- Right half of a small solar toy's body. It holds motor, gears and wheel shafts; a left half closes it at y = 0. Its side face is at y = 16.
- Positions (x, z) in mm from the floor under the front axle, x toward the tail.
- Shaft journals, 4.8 diameter, 3.5 long, from the side face inward: (0, 20), (46, 20), (46.2, 33.5). The last place also carries a gear's 4.8 journal, y = 9.1 to 12.1.
- Gear pins, 1.5 diameter: (22.9, 29.0), (27.5, 37.8), (37.5, 38.3), ending at y = 0.8, 3.8, 6.8.
- Motor, 10 across with 8 mm flats: (19.4, 19.6), rear end at y = 9.8.
- Left half's spigots, 4.4 diameter, 3.6 long, with 2.2 mm screws: (7.5, 17), (36.5, 22.8), (6.2, 40.6).
- A 5.9 mm square plug enters the nose at z = 26 and brings 680 N mm, shared by both halves. Its barbs catch behind a rib at x = 11.8.
- Accessories have 3 mm pegs.
- Switch board, 11 x 20.4 x 1, its length along y and centred on y = 0: under the middle of the tail's slope, (54.5, 44.5), with its underside 4 mm below that face. Its supply socket, 4.5 x 5.9, stands out through the slope at y = 5.7, centred 1.2 mm down the slope from that middle.
- A neck cover snaps onto a notched 3 mm peg on the roof, at x = 32.5, y = 7.
- The motor's two 0.8 mm leads run to the board at y = 7.5, beside the gears.
- Dry use; 100,000 a year.

Shafts, pins and motor lie along y, so the shell is moulded in ABS and pulled along y; slides form the nose, roof and belly. The wall is 1.6 mm.

Gears are stacked into this half while it lies open, so each piece needs a seat in which it stands alone. The motor gets a cradle 9.9 mm deep with a flared mouth, and its flats stop it turning. Each pin gets a countersunk boss. The bearing at (46.2, 33.5) reaches inward to y = 9.3 to take the gear's journal. Bores are 5.0 mm, 0.2 over the journals.

The plug's moment is taken between the socket's mouth and a rib at x = 2.8 to 4.4. Over about 10.4 mm that is 65 N, or 33 N for this half. It presses on the rib with some 7 MPa, but it also bends the rib's lip beside the plug, which is 1.6 mm thick and overhangs 3 mm. Spread evenly, the load would bring a lip 2 mm high to 33 x 1.5 / (1.6 x 2² / 6) = 46 MPa, above the 40 MPa or so at which ABS yields. So both lips are 3 mm high, and the rib 12 mm, which brings 33 x 1.5 / (1.6 x 3² / 6) = 21 MPa. The rib's lower end stays over 2.6 mm from the front shaft's axis, outside the journals' radius of 2.4 mm. It comes within 0.5 mm of the screw well at (7.5, 17), a thin spot in the mould's steel. The left half's designer is asked for the same 12 mm rib.

The screws sit in wells that also receive the spigots. Ten sockets, at least 4.4 mm deep, take the pegs.

The part in build123d (millimetres):

```python
"""Right shell, placed as in the brief. It is drawn on the left, at negative y, and mirrored at the end; what stands under "else" belongs to the left shell."""

from math import atan2, cos, degrees, radians, sin
from build123d import *

DRAFT, FINE_DRAFT = 1, 0.6
SLIP = 0.1
RUN = 0.2
LEAD, BARB = 0.3, 0.45  # lead-in chamfer, and the height of the barbs
PEG_D = 3  # the kit's pegs, pins and sockets
WHEEL_D = 40
WHEELBASE = 46
AXLE_Z = WHEEL_D / 2
FRONT_AXLE, REAR_AXLE = (0, AXLE_Z), (WHEELBASE, AXLE_Z)
BEARING_D, BEARING_L, FLOAT = 5, 3.5, 0.2  # plain bearings and their end float
BODY_Y, BODY_TOP, BELLY, WALL, EDGE = 16, 48, 12.5, 1.6, 1.4
BODY_OUTLINE = [(4.5, BODY_TOP), (-4.5, 40.5), (-4.5, 26), (-1.5, BELLY), (22, BELLY), (59, 23.5), (59, 41), (50, BODY_TOP)]
AXLE_TUBE_R, NOSE_TUBE_R = 4.2, 2.8
NOSE_SOCKET, RING_SOCKET, TOP_SOCKET = (-2.5, 27.5), (9.7, 29), (6.2, 40.6)
SCREWS = [(7.5, 17), (36.5, 22.8), TOP_SOCKET]  # behind sockets of the left side
SOCKETS = [NOSE_SOCKET, RING_SOCKET, *SCREWS, (-1, 36.5), (13.3, 39.6), (20.5, 37), (27.3, 32.7), (18.5, 33.3), (29.5, 26.5), (55, 38.3), (53.5, 27.5)]
SOCKET_DEPTH, SOCKET_BOSS_R, BOSS_Y = 4.4, 2.5, 10.5
RIB_Y, RIB_W, RIB_H, RIB_END, BAND_Y, BAND_Z = (6.2, 9.4), 1.2, 0.7, 39, 4, 31.5
POST, POST_D, POST_H = (4.3, 8), 3.4, 5.4  # x, y of the posts before the neck
BELLY_PEG, BELLY_PEG_H = (POST[0], 5.5), 3
COVER_PEG, COVER_PEG_H = (32.5, 7), 4  # x, y of the two pegs on the roof
NOTCH_DEPTH, NOTCH_Z, NOTCH_HOLD = 0.5, (0.8, 2.3), 0.3  # the notch in each, for the neck cover's finger, and the run of its ramp
PLUG, PLUG_X, PLUG_Z, FRAME = 6, -7.4, 26, 8.8
STAY_X, CATCH_X, MOUTH = (2.8, 4.4), (10.6, 11.8), 0.6  # the ribs that carry the plug's end and catch its barbs, and its lead-in
BELLY_PANEL, BELLY_PANEL_Y, BELLY_BOSS, BELLY_HOLE = (8, 21), 4.5, (15, 6.5), (33, 3)  # ends of the panel; x and size of boss and hole
BELLY_BARS, BELLY_DISC_D, RELIEF = (27.5, 30, 36, 38.5), 13, 0.5  # cross bars beside the hole, the disc under the rear axle, and their height
TAIL_LUG, TAIL_LUG_R, TAIL_LUG_Y, TAIL_LUG_T = (63, 34), 3.5, 2.5, 2.2  # fork for the neck of the upright builds
SCREW_Y, SCREW_HOLE, PILOT_D, SPIGOT_D, SPIGOT_H = 5.4, 2.4, 1.8, 4.4, 3.6  # the spigots meet before any pin does
LEAD_GUIDES, GUIDE_Y, GUIDE_SLIT = [((17.5, 28), 0), ((32.8, 43.3), 90)], 4.5, (1.5, 3.5)  # forks that grip the motor's leads


def toward(point, distance, angle):
    return point[0] + distance * cos(radians(angle)), point[1] + distance * sin(radians(angle))


SIDE_MODULE = 0.9
SIDE_PINION = 12
AXLE_GEAR = 18
MODULE = 0.5
PINION = 10
WHEEL = 30
FACE = 2
PINION_FACE = 4.5
SIDE_CENTRES, CENTRES = SIDE_MODULE * (SIDE_PINION + AXLE_GEAR) / 2, MODULE * (PINION + WHEEL) / 2
TO_OUTPUT, TO_GEAR_3, TO_GEAR_2, TO_GEAR_1, TO_MOTOR = 89, 151, 183, 242, 250  # lines of centres
OUTPUT = toward(REAR_AXLE, SIDE_CENTRES, TO_OUTPUT)
GEAR_3 = toward(OUTPUT, CENTRES - SLIP / 2, TO_GEAR_3)  # the journals' play opens this mesh again
GEAR_2 = toward(GEAR_3, CENTRES, TO_GEAR_2)
GEAR_1 = toward(GEAR_2, CENTRES, TO_GEAR_1)
MOTOR = toward(GEAR_1, CENTRES, TO_MOTOR)
GEARS, GEAR_Y, OUTPUT_Y = (GEAR_1, GEAR_2, GEAR_3), (-8.5, -5.5, -2.5), 0  # left faces of the wheels
OUTPUT_BEARING_Y = 9.3
OUTPUT_STUD, STUD_D = toward(OUTPUT, 4.6, 0), 2.4  # keeps the output gear off the last double gear
GEAR_PIN_D, GEAR_PIN_L, GEAR_BOSS_D = 1.5, 12, 3.5
GEAR_PIN_Y = [y + (FACE + PINION_FACE - GEAR_PIN_L) / 2 for y in GEAR_Y]
CAN_D = 10
CAN_FLATS = 8
CAN_L = 15
CAN_Y = -5.2
MOTOR_SHAFT_L = 4.3
CRADLE = 1.2
TAIL_SLOPE = degrees(atan2(BODY_OUTLINE[-1][1] - BODY_OUTLINE[-2][1], BODY_OUTLINE[-2][0] - BODY_OUTLINE[-1][0]))
BOARD = (11, 20.4)
BOARD_T = 1
BOARD_DEPTH = 4
RAIL_LIP = 0.8
BOARD_AT = toward([(a + b) / 2 for a, b in zip(*BODY_OUTLINE[-2:])], -BOARD_DEPTH, 90 - TAIL_SLOPE)
SWITCH_AT = (1.2, -2.3)
SWITCH_SIZE = (3.7, 8.6, 3.5)
SUPPLY_AT = (SWITCH_AT[0], 5.7)
SUPPLY_SIZE = (4.5, 5.9, 6)


def can_outline(grow=0):
    """The motor's can, its flats facing y."""
    with BuildSketch() as outline:
        Circle(CAN_D / 2 + grow)
        Rectangle(2 * CAN_D, CAN_FLATS + 2 * grow, mode=Mode.INTERSECT)
    return outline.sketch


def body_outline(grow=0):
    with BuildSketch() as outline:
        Polygon(*BODY_OUTLINE, align=None)
        fillet(outline.vertices(), 3.5)
        if grow:
            offset(amount=grow)
    return outline.sketch


def left(depth):
    """The side plane that lies so far to the left; it faces left."""
    return Plane.XZ.offset(depth)


def cover_peg():
    """A left peg for the neck cover, notched on its outer side. z = 0 is the body's top."""
    r, (low, high) = PEG_D / 2, NOTCH_Z
    with BuildPart() as peg:
        with Locations((0, 0, -1)):
            Cylinder(r, COVER_PEG_H + 1, align=(Align.CENTER, Align.CENTER, Align.MIN))
        chamfer(peg.edges().group_by(Axis.Z)[-1], LEAD)
        with BuildSketch(Plane.YZ):
            Polygon((-r - NOTCH_DEPTH, low - NOTCH_DEPTH), (NOTCH_DEPTH - r, low), (NOTCH_DEPTH - r, high), (-r - NOTCH_DEPTH, high + 2 * NOTCH_HOLD), align=None)
        extrude(amount=r, both=True, mode=Mode.SUBTRACT)
    return peg.part


def belly_disc():
    """Half of the raised disc under the rear axle."""
    outline = body_outline(RELIEF)
    with BuildPart() as disc:
        with BuildSketch(left(0)):
            add(outline)
        extrude(amount=BELLY_DISC_D, taper=FINE_DRAFT)
        with Locations((WHEELBASE, 0, AXLE_Z)):
            Cylinder(BELLY_DISC_D / 2, BELLY_DISC_D / 2, mode=Mode.INTERSECT)
    return disc.part


def board_rails():
    """Two rails under the tail's slope, whose grooves take the switch board's edges"""
    place, mid_wall, edge = Location(BOARD_AT, -TAIL_SLOPE), body_outline(0.3 - WALL), BOARD[0] / 2
    with BuildPart() as rails:
        with BuildSketch(left(0)):
            with Locations(place):
                with Locations((edge - RAIL_LIP, -1.2)):
                    Rectangle(8, 8, align=Align.MIN)
                with Locations((RAIL_LIP - edge, -1.2)):
                    Rectangle(RAIL_LIP + 1.3, 8, align=(Align.MAX, Align.MIN))
            add(mid_wall, mode=Mode.INTERSECT)
        extrude(amount=BODY_Y - WALL + 0.1, taper=-FINE_DRAFT)
        for depth, end, taper in ((BOARD[1] / 2 + SLIP, 0, -FINE_DRAFT), (1.5, 0, -12)):
            with BuildSketch(left(depth)):
                with Locations(place * Pos(0, BOARD_T / 2)):
                    Rectangle(BOARD[0] + SLIP, BOARD_T + SLIP)
            extrude(amount=end - depth, taper=taper, mode=Mode.SUBTRACT)
    return rails.part


def tail_slot(right):
    """That shell's part of the slot in the tail's slope: the switch stands in the left, the supply socket in the right"""
    (x, y), (width, length, _) = (SUPPLY_AT, SUPPLY_SIZE) if right else (SWITCH_AT, SWITCH_SIZE)
    end = abs(y) + length / 2 + SLIP
    with BuildPart() as slot:
        with BuildSketch(left(end)):
            with Locations(Location(BOARD_AT, -TAIL_SLOPE) * Pos(x, BOARD_DEPTH - WALL / 2)):
                Rectangle(width + RUN, WALL + 1.5)
        extrude(amount=-end, taper=-FINE_DRAFT)
    return slot.part


right = True

inner = BODY_Y - WALL
outline, hollow, mid_wall, ribs, relief = (body_outline(grow) for grow in (0, -WALL, 0.3 - WALL, RIB_H, RELIEF))
can, cradle, shelf, peg = can_outline(SLIP / 2), can_outline(CRADLE), can_outline(-1.2), cover_peg()
disc, rails, slot = belly_disc(), board_rails(), tail_slot(right)
motor_place = Location(MOTOR, TO_MOTOR - 90)
sockets = [at for at in SOCKETS if not (right and at in SCREWS)]
with BuildPart() as shell:
    with BuildSketch(left(0)):
        add(outline)
    extrude(amount=BODY_Y, taper=FINE_DRAFT)
    chamfer(shell.faces().sort_by(Axis.Y)[0].edges(), EDGE)
    # cross tubes round the axles and the nose socket
    with BuildSketch(left(0)):
        with Locations(FRONT_AXLE, REAR_AXLE):
            Circle(AXLE_TUBE_R)
        with Locations(NOSE_SOCKET):
            Circle(NOSE_TUBE_R)
    extrude(amount=BODY_Y, taper=FINE_DRAFT)
    # ribs down the nose and along the belly, and the raised band on the nose
    for y in RIB_Y:
        with BuildSketch(left(y - RIB_W / 2)):
            add(ribs)
            Polygon((-10, 0), (RIB_END, 0), (RIB_END, AXLE_Z), (POST[0], AXLE_Z), (POST[0], BODY_TOP - 0.8), (-10, BODY_TOP - 0.8), align=None, mode=Mode.INTERSECT)
        extrude(amount=RIB_W)
    with BuildSketch(left(0)):
        with BuildLine():
            ThreePointArc((-5.8, BAND_Z), (-4.6, 42), (POST[0], BODY_TOP + 1.2))
            Polyline((POST[0], BODY_TOP + 1.2), (POST[0], BAND_Z), (-5.8, BAND_Z))
        make_face()
    extrude(amount=BAND_Y, taper=2)
    # raised panel and round boss on the belly
    with BuildSketch(Plane.XY.offset(BELLY + 0.2)):
        with Locations((sum(BELLY_PANEL) / 2, 0)):
            Rectangle(BELLY_PANEL[1] - BELLY_PANEL[0], BELLY_PANEL_Y, align=(Align.CENTER, Align.MAX))
    extrude(amount=-0.6)
    with Locations((BELLY_BOSS[0], 0, BELLY)):
        Cylinder(BELLY_BOSS[1] / 2, 1, align=(Align.CENTER, Align.CENTER, Align.MAX))
    split(bisect_by=Plane.XZ, keep=Keep.TOP)
    # cross bars and disc on the rising part of the belly
    with BuildSketch(left(0)):
        with Locations([(x, BELLY) for x in BELLY_BARS]):
            Rectangle(RIB_W, AXLE_Z - BELLY, align=(Align.CENTER, Align.MIN))
        add(relief, mode=Mode.INTERSECT)
    extrude(amount=BELLY_PANEL_Y)
    add(disc)
    # one cheek of the fork on the tail
    with BuildSketch(left(TAIL_LUG_Y)):
        with Locations(TAIL_LUG):
            Circle(TAIL_LUG_R)
            Rectangle(TAIL_LUG_R + 1.5, 2 * TAIL_LUG_R, align=(Align.MAX, Align.CENTER))
            Circle(PEG_D / 2, mode=Mode.SUBTRACT)
    extrude(amount=TAIL_LUG_T, taper=DRAFT)
    # the room
    with BuildSketch(left(0)):
        add(hollow)
    extrude(amount=inner, taper=FINE_DRAFT, mode=Mode.SUBTRACT)
    with BuildSketch(left(0)):
        with Locations(FRONT_AXLE, REAR_AXLE):
            Circle(AXLE_TUBE_R - 1.4)
    extrude(amount=inner, taper=FINE_DRAFT, mode=Mode.SUBTRACT)
    # square socket for the plug: the frame, and inside two ribs on a web; the first rib's lips are 3 high, to bear the plug's moment
    with BuildSketch(left(0)):
        for (start, end), height in ((STAY_X, PLUG + 6), (CATCH_X, PLUG + 2.4), ((-3.6, CATCH_X[0] + 0.5), 1.2)):
            with Locations((start, PLUG_Z)):
                Rectangle(end - start, height, align=(Align.MIN, Align.CENTER))
    extrude(amount=inner + 0.1, taper=-FINE_DRAFT)
    with Locations((PLUG_X, 0, PLUG_Z)):
        Box(4.4, FRAME / 2, FRAME, align=(Align.MIN, Align.MAX, Align.CENTER))
        Box(CATCH_X[1] - PLUG_X + 0.5, PLUG, PLUG, align=(Align.MIN, Align.CENTER, Align.CENTER), mode=Mode.SUBTRACT)
    with BuildSketch(Plane.YZ.offset(PLUG_X + MOUTH)):
        with Locations((0, PLUG_Z)):
            Rectangle(PLUG, PLUG)
    extrude(amount=-MOUTH, taper=-40, mode=Mode.SUBTRACT)
    # posts and pegs
    with Locations((POST[0], -POST[1], BODY_TOP - 1.2)):
        Cylinder(POST_D / 2, POST_H + 1.2, align=(Align.CENTER, Align.CENTER, Align.MIN))
    chamfer(shell.edges().group_by(Axis.Z)[-1], LEAD)
    with Locations((COVER_PEG[0], -COVER_PEG[1], BODY_TOP)):
        add(peg)
    with Locations((BELLY_PEG[0], -BELLY_PEG[1], BELLY + 1)):
        Cylinder(PEG_D / 2, BELLY_PEG_H + 1, align=(Align.CENTER, Align.CENTER, Align.MAX))
    chamfer(shell.edges().group_by(Axis.Z)[0], LEAD)
    add(rails)
    add(slot, mode=Mode.SUBTRACT)
    with Locations((BELLY_HOLE[0], 0, BELLY)):
        Box(BELLY_HOLE[1], BELLY_HOLE[1], 2 * (AXLE_Z - BELLY), mode=Mode.SUBTRACT)
    # side sockets
    with BuildSketch(left(BOSS_Y)):
        with Locations(sockets):
            Circle(SOCKET_BOSS_R)
    extrude(amount=inner - BOSS_Y + 0.1, taper=-FINE_DRAFT)
    with BuildSketch(left(BODY_Y)):
        with Locations(RING_SOCKET):
            Circle(2.7)
    extrude(amount=0.6)
    # bearings
    with BuildSketch(left(BODY_Y - BEARING_L)):
        with Locations(FRONT_AXLE, REAR_AXLE, OUTPUT):
            Circle(BEARING_D / 2 + 1.2)
    extrude(amount=BEARING_L - WALL + 0.1, taper=-DRAFT)
    # webs that tie the lower screw bosses to the belly
    with BuildSketch(left(0)):
        with Locations(SCREWS[:2]):
            Rectangle(1.4, 10, align=(Align.CENTER, Align.MAX))
        add(mid_wall, mode=Mode.INTERSECT)
    extrude(amount=inner + 0.1, taper=-FINE_DRAFT)
    # bosses for the gear pins
    for at, y, pin_y in zip(GEARS, GEAR_Y, GEAR_PIN_Y):
        tip, floor = (y + FACE + PINION_FACE + FLOAT, pin_y + GEAR_PIN_L + FLOAT) if right else (FLOAT - y, -pin_y)
        with BuildSketch(left(tip)):
            with Locations(at):
                Circle(GEAR_BOSS_D / 2)
        extrude(amount=inner - tip + 0.1, taper=-FINE_DRAFT)
        with Locations(Plane.ZX.offset(-tip).location * Pos(at[::-1])):
            CounterSinkHole((GEAR_PIN_D + SLIP / 2) / 2, GEAR_PIN_D / 2 + BARB, floor - tip, 90)
    if right:
        # cradle for the motor, with its lead-in and the slit for its leads
        seat = CAN_Y + CAN_L + SLIP
        with BuildSketch(left(0)):
            with Locations(motor_place):
                add(cradle)
        extrude(amount=inner + 0.1, taper=-DRAFT)
        for depth, taper in ((seat, -FINE_DRAFT), (1.5, -15)):
            with BuildSketch(left(depth)):
                with Locations(motor_place):
                    add(can)
            extrude(amount=-depth, taper=taper, mode=Mode.SUBTRACT)
        with BuildSketch(left(inner)):
            with Locations(motor_place):
                add(shelf)
                with Locations((0, -CAN_FLATS / 2)):
                    Rectangle(2.4, 4)
        extrude(amount=-inner, taper=-FINE_DRAFT, mode=Mode.SUBTRACT)
        # forks that keep the leads under the gears while the body is closed
        for at, angle in LEAD_GUIDES:
            with BuildSketch(left(GUIDE_Y)):
                with Locations(Location(at, angle)):
                    Rectangle(GUIDE_SLIT[0] + 2.4, 1.2)
            extrude(amount=inner - GUIDE_Y + 0.1, taper=-FINE_DRAFT)
            for depth, taper in ((GUIDE_SLIT[1], 0), (0.6, -30)):
                with BuildSketch(left(GUIDE_Y + depth)):
                    with Locations(Location(at, angle)):
                        Rectangle(GUIDE_SLIT[0], 1.6)
                extrude(amount=-depth, taper=taper, mode=Mode.SUBTRACT)
        # the inner part of the output shaft's bearing, in which the output gear stands
        with BuildSketch(left(OUTPUT_BEARING_Y)):
            with Locations(OUTPUT):
                Circle(BEARING_D / 2 + 1.1)
        extrude(amount=BODY_Y - BEARING_L - OUTPUT_BEARING_Y, taper=-DRAFT)
        for depth, taper in ((BODY_Y - BEARING_L, -FINE_DRAFT), (OUTPUT_BEARING_Y + LEAD, -45)):
            with BuildSketch(left(depth)):
                with Locations(OUTPUT):
                    Circle(BEARING_D / 2)
            extrude(amount=OUTPUT_BEARING_Y - depth, taper=taper, mode=Mode.SUBTRACT)
        # screw wells
        with BuildSketch(left(0)):
            with Locations(SCREWS):
                Circle(3.4)
        extrude(amount=inner + 0.1, taper=-DRAFT)
        with BuildSketch(left(SCREW_Y)):
            with Locations(SCREWS):
                Circle(2.3)
        extrude(amount=BODY_Y - SCREW_Y, taper=-FINE_DRAFT, mode=Mode.SUBTRACT)
        with BuildSketch(left(0)):
            with Locations(SCREWS):
                Circle((SPIGOT_D + SLIP) / 2)
        extrude(amount=SPIGOT_H, taper=2, mode=Mode.SUBTRACT)
        with Locations([Plane.ZX.location * Pos(z, x) for x, z in SCREWS]):
            CounterSinkHole(SCREW_HOLE / 2, (SPIGOT_D + SLIP) / 2 + LEAD, SCREW_Y, 90)
    else:
        # collar round the motor's nose, with its lead-in; it is open toward the first gear
        with BuildSketch(left(-CAN_Y - 2.5)):
            with Locations(motor_place):
                add(cradle)
                with Locations((0, 4)):
                    Rectangle(2 * CAN_D, 12, mode=Mode.INTERSECT)
        extrude(amount=inner + CAN_Y + 2.6, taper=-FINE_DRAFT)
        for depth, length, taper in ((-CAN_Y, 2.5, -FINE_DRAFT), (-CAN_Y - 1.3, 1.2, -25)):
            with BuildSketch(left(depth)):
                with Locations(motor_place):
                    add(can)
            extrude(amount=-length, taper=taper, mode=Mode.SUBTRACT)
        with BuildSketch(left(inner)):
            with Locations(MOTOR):
                Circle(3.6)
        extrude(amount=-inner - CAN_Y, taper=-FINE_DRAFT, mode=Mode.SUBTRACT)
        # one stud sets the output gear's end float; another, beyond the motor pinion's end, keeps it on its shaft
        with BuildSketch(left(FLOAT - OUTPUT_Y)):
            with Locations(OUTPUT_STUD):
                Circle(STUD_D / 2)
        extrude(amount=inner + OUTPUT_Y, taper=-DRAFT)
        with BuildSketch(left(MOTOR_SHAFT_L - CAN_Y + 0.5)):
            with Locations(MOTOR):
                Circle(0.9)
        extrude(amount=inner + CAN_Y - MOTOR_SHAFT_L, taper=-DRAFT)
        # screw bosses, whose ends locate the right shell
        with BuildSketch(left(0)):
            with Locations(SCREWS):
                Circle(SPIGOT_D / 2)
        extrude(amount=inner + 0.1, taper=-FINE_DRAFT)
        with Locations([Plane.ZX.location * Pos(z, x) for x, z in SCREWS]):
            Cone(SPIGOT_D / 2, SPIGOT_D / 2 - 0.25, SPIGOT_H, align=(Align.CENTER, Align.CENTER, Align.MIN))
        with BuildSketch(left(-SPIGOT_H)):
            with Locations(SCREWS):
                Circle(PILOT_D / 2)
        extrude(amount=BOSS_Y + SPIGOT_H, taper=FINE_DRAFT, mode=Mode.SUBTRACT)
    with BuildSketch(left(BODY_Y - SOCKET_DEPTH)):
        with Locations(sockets):
            Circle(PEG_D / 2)
    extrude(amount=SOCKET_DEPTH + 1, taper=-FINE_DRAFT, mode=Mode.SUBTRACT)
    for depth, taper in ((BEARING_L, -FINE_DRAFT), (LEAD, -45)):
        with BuildSketch(left(BODY_Y - depth)):
            with Locations(FRONT_AXLE, REAR_AXLE, OUTPUT):
                Circle(BEARING_D / 2)
        extrude(amount=depth, taper=taper, mode=Mode.SUBTRACT)
    if right:
        mirror(about=Plane.XZ, mode=Mode.REPLACE)

result = shell.part
```
